Body of a robot arm's large joint, 30 a year, outdoors. Joint axis z and side port axis x cross at the origin.

- Reducer: Ø110 flange seated at z −43, Ø88 body to z −21, eight M5 on Ø100.
- Stator: Ø85, z −6 to 17, windings 5.5 longer each way.
- Rear bearing: 37 outside, z 24 to 31, then a 1 mm wave washer; it must float.
- Circuit board: Ø107, underside at z 47, on four 13 mm posts with M3 studs at radius 45.
- Brake solenoid: base at z 34, two M3 screws 16 mm apart, square to the radius, their middle at radius 31, 120° from +x toward +y.
- Motor leads: from the windings up to the board at radius 36, 295° from +x toward +y.
- Cover: Ø118, seated at z 59.
- Rubber seal: Ø119 lip, rubs the end face at z −61.5.
- Next link: shoulder at x 71, Ø95.9 spigot 10.5 long, seven conical seats for M6 screws, 5.2 mm in, every 45° but at −z, and 6 mm dowels on Ø86, 67.5 and 247.5° from +z toward +y.

Leads with 11 mm plugs pass from board to port. Peak torque is 204 N m.

A barrel with a side branch wastes metal if milled from solid: the block would weigh 5.1 kg (120 × 131 × 120.5 mm). Thirty a year justify a pattern, so it is sand cast in A356, with a 3 mm blend where barrel and port meet, and milled at its seats.

The bores step down from the output end: 111, 88, 85.05 for the bonded stator, 81.6 round the windings, 37.02 for the bearing. One setting can therefore bore them in line. The bearing's 0.02 mm of play lets it float on its washer. Beyond a floor at z 34 the board's room is Ø112, with 4 mm walls.

The port is Ø116 round a Ø96 socket, so the M6 screws have 10 mm of thread. Behind it a Ø40 pocket stops 3.5 mm short of the stator's bore, and two 12 mm holes bring the leads down into it from the board.

The model, in build123d:

```python
"""Large housing."""

import functools
from math import cos, radians, sin
from types import SimpleNamespace as Sizes
from build123d import *

UP = (Align.CENTER, Align.CENTER, Align.MIN)
DOWN = (Align.CENTER, Align.CENTER, Align.MAX)
LEAD = 0.5  # lead-in chamfer of bores and spigots
FLOAT = 0.02
BOND = 0.05  # gap of a bonded seat
BEARINGS = {"6804": (20, 32, 7, 23.8), "6805": (25, 37, 7, 28.8), "6004": (20, 42, 12, 27), "6005": (25, 47, 12, 32)}  # bore, outside, width, inner ring
LARGE = Sizes(
    name="Large", barrel=120, port_d=116, port=71, out=69.5, skirt=61.5, seam=59, seam_tilt=0, blend=3,
    cap_d=118, cap_top=82, cap_tilt=0, cap_round=7, band=119, post_r=45, post_angles=(45, 135, 225, 315),
    spigot=96, spigot_length=11, spigot_bore=76, pin=6, pin_length=12, pin_angles=(0, 45, 90, 135, 225, 270, 315), dowel_angles=(67.5, 247.5),
    flange=112, face=64, pilot=2, web=7, pocket=40, pocket_floor=46, way_r=50, way=12, way_angles=(-8, 8), room=112,
    gear=25, gear_d=110, gear_flange=9, gear_pcd=100, gear_body=88, gear_depth=22, gear_rise=21, gear_out=76, out_pcd=57, gear_bore=29,
    stub=35, stub_length=13, screw=5, case_screw=20, out_screw=12, rated=140, peak=204, speed=150, gear_grams=(1150, 420, 160),
    motor=85, stack=23, coil=5.5, rim=2.2, stator_bore=63, rotor_bore=51, torque=2.4, motor_grams=(461, 191),
    hub=56, wall=24, bearing="6805", shaft_bore=18, shaft_end=22, tube=16, ring=44.5, pole=2, chip_r=18.4,
    star=44, clutch=32, clutch_spring=0.8, clutch_force=430,  # the star slips at 2.3 N m, 230 at the joint
    board=107, cap_screw=20, lead_r=36, lead_hole=6.5, motor_socket=(44, 270), motor_notch=295, motor_plug="Mini-Fit",
    shaft_sockets={"A": ("XT30", -30, -7), "B": ("XT30", -30, 7), "CAN": ("GH", -22, 18), "wrist": ("Micro-Fit", -42, 0)},
    port_sockets={"A": ("XT30", 31, -7), "B": ("XT30", 31, 7), "CAN": ("GH", 36, 20)})
SMALL = Sizes(
    name="Small", barrel=76, port_d=72, port=51, out=51.5, skirt=46, seam=36, seam_tilt=7, blend=3,
    cap_d=75, cap_top=62, cap_tilt=16, cap_round=5, band=75, post_r=27, post_angles=(60, 180, 300),
    spigot=60, spigot_length=9, spigot_bore=46, pin=4, pin_length=6, pin_angles=(0, 60, 120, 240, 300), dowel_angles=(),  # the gap in the ring of screws clocks the joint
    flange=69, face=48, pilot=1.5, web=6, pocket=36, pocket_floor=28, way_r=30, way=9.5, way_angles=(0,), room=70,
    gear=14, gear_d=70, gear_flange=6, gear_pcd=62, gear_body=52, gear_depth=14, gear_rise=15, gear_out=45, out_pcd=34, gear_bore=14,
    stub=20, stub_length=10, screw=3, case_screw=12, out_screw=10, rated=14, peak=36, speed=180, gear_grams=(290, 100, 45),
    motor=50, stack=14, coil=4, rim=1.6, stator_bore=35, rotor_bore=26, torque=0.42, motor_grams=(112, 49),
    hub=31, wall=13, bearing="6804", shaft_bore=14, shaft_end=18, tube=12, ring=34.5, pole=1.5, chip_r=13.5,
    star=33, clutch=26, clutch_spring=0.45, clutch_force=110,  # the star slips at 0.48 N m, 48 at the joint
    board=66, cap_screw=8, lead_r=21, lead_hole=5.5, motor_socket=(26, 240), motor_notch=265, motor_plug="VH",
    shaft_sockets={"wrist": ("Micro-Fit", -21, 11), "CAN": ("GH", -15, -2)}, port_sockets={"wrist": ("Micro-Fit", -12, 20.5), "CAN": ("GH", 19.5, 10.5)})
GEAR_SCREWS = 8
POST_HEIGHT = 13
BOARD_T = 1.6
BRAKE_ANGLE = 120
BRAKE_BODY = (13, 10, 9)
BRAKE_EARS = 16
STAR_T = 2
CLUTCH_WASHER = 1
CLUTCH_SPRING = 2
CLIP_GROOVE = (0.5, 1.3)
CLIP_LAND = 1.8
WAVE_GAP = 1
TUBE_BUSH = (1, 4, 3)
BRAKE_NOTCH = 95
for J in (LARGE, SMALL):  # heights along the axis, from the output to the board
    J.seat = J.gear_rise - J.face
    J.gear_end = J.seat + J.gear_depth
    J.rotor_z = J.gear_end + J.stub_length
    J.stack_z = J.rotor_z + 2
    J.lip = J.wall + BEARINGS[J.bearing][2] + WAVE_GAP
    J.floor = J.lip + 2
    J.star_z = J.floor + (BRAKE_BODY[2] - STAR_T) / 2
    J.clutch_z = J.star_z - 2 * CLUTCH_WASHER - CLUTCH_SPRING
    J.clip_z = J.star_z + STAR_T + CLUTCH_WASHER
    J.ring_z = J.clip_z + CLIP_GROOVE[1] + CLIP_LAND
    J.board_z = J.floor + POST_HEIGHT
    J.board_top = J.board_z + BOARD_T
    J.magnet_z = J.board_top + TUBE_BUSH[0] + 0.5
    J.cap_seat = J.board_top + POST_HEIGHT + J.cap_screw - 5
    J.groove = J.shaft_end - 2 * CLIP_GROOVE[0]
    J.board_hole, J.magnet = J.tube + 2 * TUBE_BUSH[0] + BOND, J.tube + 2 * TUBE_BUSH[1]
    J.brake_r = J.star / 2 + 2.5 + BRAKE_BODY[0] / 2
    J.brake_socket = (J.board / 2 - 12, BRAKE_NOTCH)
    J.plate = J.out - J.face + J.pilot
DOWEL = 6
DOWEL_SLIP = 6.02
DOWEL_PCD = 86


def outline(*points):
    """Half section of a round piece, from its (diameter, z) corners; a third number chamfers that corner."""
    corners = []
    for k, (d, z, *edge) in enumerate(points):
        here = Vector(d / 2, z)
        near = (points[k - 1], points[(k + 1) % len(points)])
        corners += [here + (Vector(n[0] / 2, n[1]) - here).normalized() * edge[0] for n in near] if edge else [here]
    with BuildSketch(Plane.XZ) as half:
        Polygon(*corners, align=None)
    return half.sketch


def polar(r, angle, centre=(0, 0)):
    return centre[0] + r * cos(radians(angle)), centre[1] + r * sin(radians(angle))


def frame(origin, z, x):
    return Plane(Vector(origin), x_dir=Vector(x), z_dir=Vector(z)).location


def circle_of(pcd, count, z=0, start=0, under=False):
    """Places on a bolt circle; each looks out of the face that it lies on."""
    return [Pos(*polar(pcd / 2, start + 360 * k / count), z) * Rot(180 * under, 0, 0) for k in range(count)]


def round_about(d, z, angles):
    """Places on a cylinder that look outward."""
    return [Rot(0, 0, a) * Pos(d / 2, 0, z) * Rot(0, 90, 0) for a in angles]


def drill(places, d, depth):
    with Locations(*places):
        Cylinder(d / 2, depth, align=DOWN, mode=Mode.SUBTRACT)


def port_of(j):
    """A socket's frame lies on its face, with z pointing in."""
    return frame((j.port, 0, 0), (-1, 0, 0), (0, 0, 1))


def pins_of(j, d):
    """The cone-point set screws in a socket's wall."""
    return round_about(d, j.spigot_length / 2, j.pin_angles)


def dowels_of(j, z):
    return [Pos(*polar(DOWEL_PCD / 2, a), z) for a in j.dowel_angles]


def socket_holes(j, socket, d):
    """Tapped holes in the wall of a socket, whose outside is d, and dowel holes in its floor."""
    drill([socket * p for p in pins_of(j, d)], j.pin, (d - j.spigot) / 2 + 1)
    if j.dowel_angles:
        drill([socket * p * Rot(180, 0, 0) for p in dowels_of(j, j.spigot_length)], DOWEL_SLIP, DOWEL)


def seam_plane(j):
    return Plane(Pos(0, 0, j.seam) * Rot(0, -j.seam_tilt, 0))


def post_places(j, z):
    return [Pos(*polar(j.post_r, a), z) for a in j.post_angles]


def brake_place(j):
    return Rot(0, 0, BRAKE_ANGLE) * Pos(j.brake_r, 0, j.floor)


def case_screw_places(j, z):
    return circle_of(j.gear_pcd, GEAR_SCREWS, z, 180 / GEAR_SCREWS, under=True)


def cable_ways(j):
    """Place, diameter and depth of the holes in the floor: the bus goes down to the port with its plugs; the motor's leads come up before their contacts are clicked into theirs."""
    return [*((Pos(*polar(j.way_r, a), j.floor), j.way, j.floor - j.pocket / 4) for a in j.way_angles), (Pos(*polar(j.lead_r, j.motor_notch), j.floor), j.lead_hole, j.floor - j.wall)]


def housing_bores(j):
    """Diameter and floor of each step from the output end: skirt, reducer, stator, windings, rear bearing, its lip."""
    outside = BEARINGS[j.bearing][1]
    return [(j.gear_d + 1, j.seat), (j.gear_body, j.gear_end + 1), (j.motor + BOND, j.stack_z + j.stack),
            (j.motor - 2 * j.rim + 1, j.wall), (outside + FLOAT, j.lip), (outside - 4, j.floor)]


@functools.cache
def housing_skin(j_name):
    """Barrel and port with their blend, left long at all three ends."""
    j = {"Large": LARGE, "Small": SMALL}[j_name]
    with BuildPart() as skin:
        Cylinder(j.barrel / 2, 2 * j.skirt + 30, rotation=(0, 0, 180))
        with Locations(Rot(0, 90, 0)):
            Cylinder(j.port_d / 2, j.port + 10, align=UP)
        fillet(skin.edges().filter_by(GeomType.BSPLINE), j.blend)
    return skin.part


j = LARGE

(skirt, seat), (gear, gear_end), (stator, shoulder), (coils, wall), (bearing, lip), (eye, floor) = housing_bores(j)
with BuildPart() as housing:
    add(housing_skin(j.name))
    split(bisect_by=Plane.XY.offset(-j.skirt))
    split(bisect_by=seam_plane(j), keep=Keep.BOTTOM)
    split(bisect_by=Plane.YZ.offset(j.port), keep=Keep.BOTTOM)
    revolve(outline((0, -j.skirt), (skirt, -j.skirt), (skirt, seat), (gear, seat, LEAD), (gear, gear_end), (stator, gear_end, LEAD), (stator, shoulder),
                    (coils, shoulder), (coils, wall), (bearing, wall, LEAD), (bearing, lip), (eye, lip), (eye, floor), (j.room, floor),
                    (j.room, j.cap_top), (0, j.cap_top)), Axis.Z, mode=Mode.SUBTRACT)
    pocket = j.port - j.pocket_floor
    revolve(port_of(j) * outline((0, 0), (j.port_d, 0), (j.spigot, 0, LEAD), (j.spigot, j.spigot_length), (j.pocket, j.spigot_length), (j.pocket, pocket), (0, pocket)),
            Axis.X, mode=Mode.SUBTRACT)
    drill(case_screw_places(j, seat), j.screw, 3 * j.screw)
    drill(post_places(j, floor) + [brake_place(j) * Pos(0, y * BRAKE_EARS / 2, 0) for y in (-1, 1)], 3, 8)
    for place, d, depth in cable_ways(j):
        drill([place], d, depth)
    socket_holes(j, port_of(j), j.port_d)

result = housing.part
```
